- Joins a robotic finger to the palm by two crossed hinges; 25 a year.
- Spread axis along Y at z 0: a palm tongue 4.4 mm thick and 10 across, with a 5 mm pin 8.6 long. Swing ±10°.
- Knuckle axis along X at z 18: the finger's two ears lie from x ±3.5 to ±6.8 and turn from 0 to 90°. One ear is a separate piece, bonded to the finger once it sits on the link.
- Tendons of 0.5 mm pass upward: two at x ±5.15, y -5, and one at x 0, y 5.
- A fourth arrives at x 0, y -5 and works the next joint. It must cross the knuckle within about 1 mm of its axis, so as not to bend it, on a radius of about 5 mm.
- Knuckle load: 147 N held, 234 N at the peak.
- On the +X side, just below the finger's ear: a holder for a joint sensor's lamp. It stays empty in this build.

The fourth tendon decides this part. It has to pass almost through the knuckle's axis, where a hinge pin would sit. So there is no pin: two 6 mm journals stand on the sides of a 6.6 mm tongue, and the tendon swings in a 1 mm slit between them.

On its way it turns over a printed lip that gives it a 5 mm radius. The link is resin, printed along its channels, and an abrasive cord drawn through the slit polishes the lip.

Each journal has 2.7 mm of bearing length in its ear, so it carries 147 / 2 / (6 x 2.7) = 4.5 MPa held. A 0.5 mm fillet strengthens its root.

Below, two ears straddle the palm's tongue. The spread pin's bore stops in the front ear, and a slot there lets the flexor past and a punch in.

The model, in FreeCAD:

```python
"""Knuckle link. Two crossed pivots: ears for spreading, and a tongue with two journals for the knuckle."""

import math
import FreeCAD as App
import Part
from FreeCAD import Vector

KNUCKLE_L = 18
BONE_W = 13.6
BONE_FRONT = 7
DRUM_R = 6
TONGUE_W = 6.6
GAP = 0.2
BOND = 0.1
FORK_W, SHOULDER = TONGUE_W + 2 * GAP, DRUM_R + GAP
PIN_D = 5
SPREAD_PIN_L = 8.6
KNUCKLE_D, ROOT_R = 6, 0.5
TENDON_D = 0.5
CHANNEL_D = 1.3
TENDON_R = 5  # every tendon's lever on its drum
LIP_R = TENDON_R
LIP_AT = (-4.1, KNUCKLE_L - 4.5)
THROAT_W = 1
FLEXOR_DIP = 4
DIP_R = 6
GROOVE_R, GROOVE_W = TENDON_R - 0.3, 4.4
SIDE_X = 5.15
SCOOP_D = 8
KNUCKLE_SCOOP_Z = 14
CROSSBAR_W, CROSSBAR_Z = 15.6, (5.5, 9.2)
BASE_W = 15
BASE_D = 15
BASE_TONGUE = 4.4
EAR_R = 4.3
FLARE = [(EAR_R, 2.8), (7, CROSSBAR_Z[0])]  # from ear to crossbar; it meets the palm just past the end of the swing
X, Y, UP = Vector(1, 0, 0), Vector(0, 1, 0), Vector(0, 0, 1)
BASE_LANES = {"left": (-SIDE_X, -TENDON_R), "right": (SIDE_X, -TENDON_R), "flexor": (0, -TENDON_R), "extensor": (0, TENDON_R)}


def outline(points, crown=None):
    """A polygon, closed by an arc through the crown if one is given."""
    if crown is None:
        closing = Part.makeLine(points[-1], points[0])
    else:
        closing = Part.Arc(points[-1], crown, points[0]).toShape()
    return Part.Face(Part.Wire([*Part.makePolygon(points).Edges, closing]))


def block(xs, ys, zs):
    """A box between two values on each axis, given in any order."""
    corner = Vector(min(xs), min(ys), min(zs))
    return Part.makeBox(max(xs) - corner.x, max(ys) - corner.y, max(zs) - corner.z, corner)


def along_x(points, x0, x1, crown=None):
    """Extrudes an outline drawn in (y, z)."""
    top = None if crown is None else Vector(x0, *crown)
    return outline([Vector(x0, v, w) for v, w in points], top).extrude(X * (x1 - x0))


def along_y(points, y0, y1, crown=None):
    """Extrudes an outline drawn in (x, z)."""
    top = None if crown is None else Vector(crown[0], y0, crown[1])
    return outline([Vector(u, y0, w) for u, w in points], top).extrude(Y * (y1 - y0))


def along_z(points, z0, z1):
    """Extrudes an outline drawn in (x, y)."""
    return outline([Vector(u, v, z0) for u, v in points]).extrude(UP * (z1 - z0))


def pin(d, length, base, way, lead=0.3):
    piece = Part.makeCylinder(d / 2, length, base, way)
    return piece.makeChamfer(lead, [e for e in piece.Edges if isinstance(e.Curve, Part.Circle)])


def make_shank(z0, z1):
    """The bone between two joints, cut back in front so that they close to a right angle."""
    x, y = BONE_W / 2, BONE_FRONT
    bone = along_z([(-x, DRUM_R), (-x, 1 - y), (1 - x, -y), (x - 1, -y), (x, 1 - y), (x, DRUM_R)], z0, z1)
    return bone.cut(along_x([(-DRUM_R, z1), (-DRUM_R - 2, z1 - 2), (-DRUM_R - 2, z1)], -BONE_W, BONE_W))


def make_tongue(z):
    eye = [(-DRUM_R, z), (-DRUM_R, z - SHOULDER), (DRUM_R, z - SHOULDER), (DRUM_R, z)]
    tongue = along_x(eye, -TONGUE_W / 2, TONGUE_W / 2, crown=(0, z + DRUM_R))
    foot, top, side = z - 1.5, z + DRUM_R + 1, DRUM_R + 1
    half = math.sqrt(GROOVE_R**2 - 1.5**2)
    groove = [(-half, foot), (-side, foot), (-side, top), (side, top), (side, foot), (half, foot)]
    return tongue.cut(along_x(groove, -GROOVE_W / 2, GROOVE_W / 2, crown=(0, z + GROOVE_R)))


def spread_ear(y0, y1):
    side = [(EAR_R, 0), *FLARE]
    return along_y([*side, *[(-x, z) for x, z in side[::-1]]], y0, y1, crown=(0, -EAR_R))


def throat(d):
    """The flexor runs straight past the spread pin's front, and turns above it, on the link, to its tangent on the knuckle's lip."""
    dip = Vector(0, -TENDON_R, FLEXOR_DIP)
    aim = Vector(0, *LIP_AT) - dip
    slant = math.asin(LIP_R / aim.Length)
    run = App.Rotation(X, -math.degrees(slant)).multVec(aim) * math.cos(slant)
    reach = DIP_R * math.tan(UP.getAngle(run) / 2)
    start, finish = dip - UP * 3, dip + run
    a, b = dip - UP * reach, dip + run * (reach / run.Length)
    centre = a + Y * DIP_R
    middle = centre + (dip - centre) * (DIP_R / (dip - centre).Length)
    way = Part.Wire([Part.makeLine(start, a), Part.Arc(a, middle, b).toShape(), Part.makeLine(b, finish)])
    return way.makePipeShell([Part.Wire(Part.makeCircle(d / 2, start, UP))], True, False)


y, (low, high), end = BASE_D / 2, CROSSBAR_Z, SPREAD_PIN_L / 2

crossbar = block((-CROSSBAR_W / 2, CROSSBAR_W / 2), (-y, y), (low, high))
crossbar = crossbar.makeFillet(1, [e for e in crossbar.Edges if abs(e.Length - (high - low)) < 1e-6])

piece = make_shank(low, KNUCKLE_L - SHOULDER).fuse(crossbar).removeSplitter()
piece = piece.fuse(make_tongue(KNUCKLE_L)).removeSplitter()
piece = piece.fuse(pin(KNUCKLE_D, BONE_W, Vector(-BONE_W / 2, 0, KNUCKLE_L), X)).removeSplitter()
roots = [
    e for e in piece.Edges
    if isinstance(e.Curve, Part.Circle)
    and abs(e.Curve.Radius - KNUCKLE_D / 2) < 1e-6
    and abs(e.CenterOfMass.x) < FORK_W / 2
]
piece = piece.makeFillet(ROOT_R, roots)
piece = piece.cut(Part.makeCylinder(SCOOP_D / 2, BONE_FRONT - DRUM_R, Vector(0, -BONE_FRONT, KNUCKLE_SCOOP_Z), Y))

for side, way in ((1, TENDON_R + CHANNEL_D / 2), (-1, y)):  # a tunnel for the extensor, a slot for the flexor
    piece = piece.fuse(spread_ear(side * (BASE_TONGUE / 2 + GAP), side * y)).removeSplitter()
    piece = piece.cut(block((-1, 1), (side * end, side * way), (-EAR_R, low)))
piece = piece.cut(Part.makeCylinder((PIN_D + BOND) / 2, end + y, Vector(0, -end, 0), Y))  # the pin stops in the front ear
for side in (1, -1):
    piece = piece.cut(block((side * EAR_R, side * BASE_W), (-TENDON_R - CHANNEL_D / 2, -TENDON_R + CHANNEL_D / 2), (0, low)))
for role in ("left", "right", "extensor"):
    piece = piece.cut(Part.makeCylinder(CHANNEL_D / 2, KNUCKLE_L - SHOULDER - low, Vector(*BASE_LANES[role], low)))

# The extensor's trough
piece = piece.cut(block((-GROOVE_W / 2, GROOVE_W / 2), (GROOVE_R, DRUM_R + 1), (high, KNUCKLE_L)))
piece = piece.cut(throat(THROAT_W + GAP))

foot, top = LIP_AT[1] - 4, KNUCKLE_L + DRUM_R
fan = along_x(
    [(LIP_AT[0], foot), (1.4, foot), (0.7, top), (-DRUM_R, top), (-DRUM_R, KNUCKLE_L - 0.8)],
    -THROAT_W / 2, THROAT_W / 2,
)
lip = Part.makeCylinder(LIP_R - TENDON_D / 2, 2 * THROAT_W, Vector(-THROAT_W, *LIP_AT), X)
piece = piece.cut(fan.cut(lip)).removeSplitter()  # the flexor swings in this slit

holder = along_y([(6, 9.7), (9.2, 9.7), (9.2, 13.4), (7.1, 13.4), (7.1, 11.5), (6, 11.5)], -5.8, -2)
piece = piece.fuse(holder).removeSplitter()  # holder for a joint sensor's lamp
piece = piece.cut(Part.makeCylinder(SHOULDER, BONE_W / 2 - GAP, Vector(BONE_W / 2 + GAP, 0, KNUCKLE_L), X))  # the ear passes it on its way onto the journal

result = piece.removeSplitter()
Part.show(result)
```
